Two of these face each other in a gripper that lifts capped tubes and bottles by their caps, 20 or 45 mm across. Make 40 a year, all alike.

Each hangs under a small rail block. Datum: the block's centre and underside; y points away from the container, z up.

- Block: M3 threads, 3 mm deep, at x = ±7.5, y = ±5, reached from below.
- Drive: a bronze nut, 9 mm diameter and 16 long, on a screw along y at z = -11. A collar on the screw, 9 mm from the container's axis, must stop the part when the block's centre is 22.5 mm from that axis.
- The block opens to 45.5 mm; a wall stands at 60 mm.
- Side covers stand at x = ±17.
- The caps are gripped at about z = -56, on rubber pads 12 x 18 x 1.
- Neighbouring tubes stand at 31 mm pitch.

Grip force: 30 N, 55 N at peak.

The part must centre round caps of two sizes, so its tip is a V of 120°. A 20 mm cap touches 6.4 mm from the root along each flank and a 45 mm cap 13.6 mm, just within the pads.

The nut, the block and the V must line up, so the piece is milled from 6061-T6, the V in a third set-up. It is tumbled and anodised.

The collar fixes the inner face at y = -13.5. Behind it, a head 24 mm long and 17.5 mm high holds the nut, glued into a 9 mm bore, and four M3 screws up to the block. Fully open, it stays 4 mm from the wall.

Below the head the finger is only 4 mm thick. On a 20 mm cap its back is then 16.7 mm from the axis, and the next cap begins at 21. The peak force gives 55 x 38.5 / (24 x 4² / 6) = 33 MPa. A width of 24 mm leaves 5 mm to each cover.

The part in build123d (millimetres):

```python
"""Finger. Its inner face lies on y = 0. The brief's datum, the block's centre and underside, lies at y = 13.5, z = 291."""

import math
from itertools import product as grid
from typing import NamedTuple
from build123d import *

DOWN = (0, 0, -1)
FRONT = (0, -1, 0)
CLEARANCE = {2.5: 2.9, 3: 3.4, 4: 4.5, 5: 5.5, 6: 6.6, 8: 9, 10: 11}
COUNTERBORE = {3: 6, 4: 8, 5: 10, 6: 11}
SUNK_HEAD = 2.24  # times the thread
LEAD_IN = 0.5
CAP = "Cap screw"
SUNK = "Countersunk screw"


class Screws(NamedTuple):
    """A pattern of like screws: the way that their heads face, and the points where the heads bear."""
    kind: str
    d: float
    length: float
    way: tuple
    seats: list


class Guide(NamedTuple):
    """A profile rail with its block, to the catalogue's sizes."""
    width: float
    height: float
    waist: float
    pitch: float
    hole: float
    head: float
    sink: float
    top: float
    gap: float
    block_width: float
    block_length: float
    steel_length: float
    along: float
    across: float
    thread: float
    deep: float


def both(value, middle=0):
    return (middle - value, middle + value)


def mid(span):
    return (span[0] + span[1]) / 2


def size(span):
    return span[1] - span[0]


GUIDE_9 = Guide(9, 6.5, 7.4, 20, 3.5, 6, 3.5, 10, 2, 20, 28.9, 18.9, 10, 15, 3, 3)
WEB_Z = (301, 309)
GRIP_SCREW_Z = 280
GRIP_NUT_D = 9
JAW_W, JAW_H, JAW_L, FINGER_T, FINGERTIP_Z = 24, 17.5, 24, 4, 226
VEE_FLANK = 30
VEE_ROOT = 3
PAD = (12, 1, 18)
VEE_DEPTH = JAW_W / 2 * math.tan(math.radians(VEE_FLANK))
JAW_TOP = WEB_Z[0] - GUIDE_9.top
JAW_BLOCK = 13.5  # from the finger's inner face to the middle of its block
JAW_SCREWS = Screws(CAP, 3, 20, DOWN, [(x, y, JAW_TOP - JAW_H) for x, y in grid(both(GUIDE_9.across / 2), both(GUIDE_9.along / 2, JAW_BLOCK))])


def block(x, y, z, mode=Mode.ADD):
    """A box between limits in x, y and z."""
    with Locations((mid(x), mid(y), mid(z))):
        Box(abs(size(x)), abs(size(y)), abs(size(z)), mode=mode)


def rounds(d, starts, way, length, mode=Mode.ADD):
    """Cylinders that start at the points and run along the way."""
    with Locations(*[Plane(start, z_dir=way) for start in starts]):
        Cylinder(d / 2, length, align=(Align.CENTER, Align.CENTER, Align.MIN), mode=mode)


def bores(d, starts, way, depth):
    rounds(d, starts, way, depth, Mode.SUBTRACT)


def against(way):
    return tuple(-v for v in way)


def cones(d, starts, way, depth):
    """90 degree countersinks."""
    with Locations(*[Plane(start, z_dir=way) for start in starts]):
        Cone(d / 2, d / 2 - depth, depth, align=(Align.CENTER, Align.CENTER, Align.MIN), mode=Mode.SUBTRACT)


def seats(d, starts, way, depth):
    """Fitted bores, H7, with a lead-in."""
    bores(d, starts, way, depth)
    cones(d + 2 * LEAD_IN, starts, way, LEAD_IN)


def clearance_holes(*patterns, sink=0):
    """Holes for the screws' shanks, countersunk for flat heads, and counterbored from their seats outward by sink."""
    for screws in patterns:
        inward = against(screws.way)
        bores(CLEARANCE[screws.d], screws.seats, inward, screws.length)
        if sink:
            bores(COUNTERBORE[screws.d], screws.seats, screws.way, sink)
        if screws.kind == SUNK:
            cones(SUNK_HEAD * screws.d, screws.seats, inward, (SUNK_HEAD - 1) * screws.d / 2)


def section_z(z):
    return Plane.XY.offset(z)


def outline(*points, mode=Mode.ADD):
    """A polygon in a sketch; a point with a third number is rounded by that radius."""
    corners = [p[:2] for p in points]
    if sum(a[0] * b[1] - a[1] * b[0] for a, b in zip(corners, corners[1:] + corners[:1])) < 0:
        corners.reverse()
    face = Face(Wire.make_polygon(corners))
    for x, y, radius in (p for p in points if len(p) == 3):
        face = face.fillet_2d(radius, [face.vertices().sort_by_distance((x, y, 0))[0]])
    add(face, mode=mode)


def mirrored(*half):
    """The points of an outline that is symmetric about its second axis."""
    return [*half, *[(-p[0], *p[1:]) for p in reversed(half)]]


with BuildPart() as finger:
    block(both(JAW_W / 2), (0, FINGER_T), (FINGERTIP_Z, JAW_TOP))
    with BuildSketch(section_z(FINGERTIP_Z)):
        outline((0, 0, VEE_ROOT), *mirrored((JAW_W / 2, -VEE_DEPTH), (JAW_W / 2, FINGER_T)))
    extrude(amount=PAD[2])
    block(both(JAW_W / 2), (0, JAW_L), (JAW_TOP - JAW_H, JAW_TOP))
    seats(GRIP_NUT_D, [(0, JAW_L, GRIP_SCREW_Z)], FRONT, JAW_L)
    clearance_holes(JAW_SCREWS)

result = finger.part
```
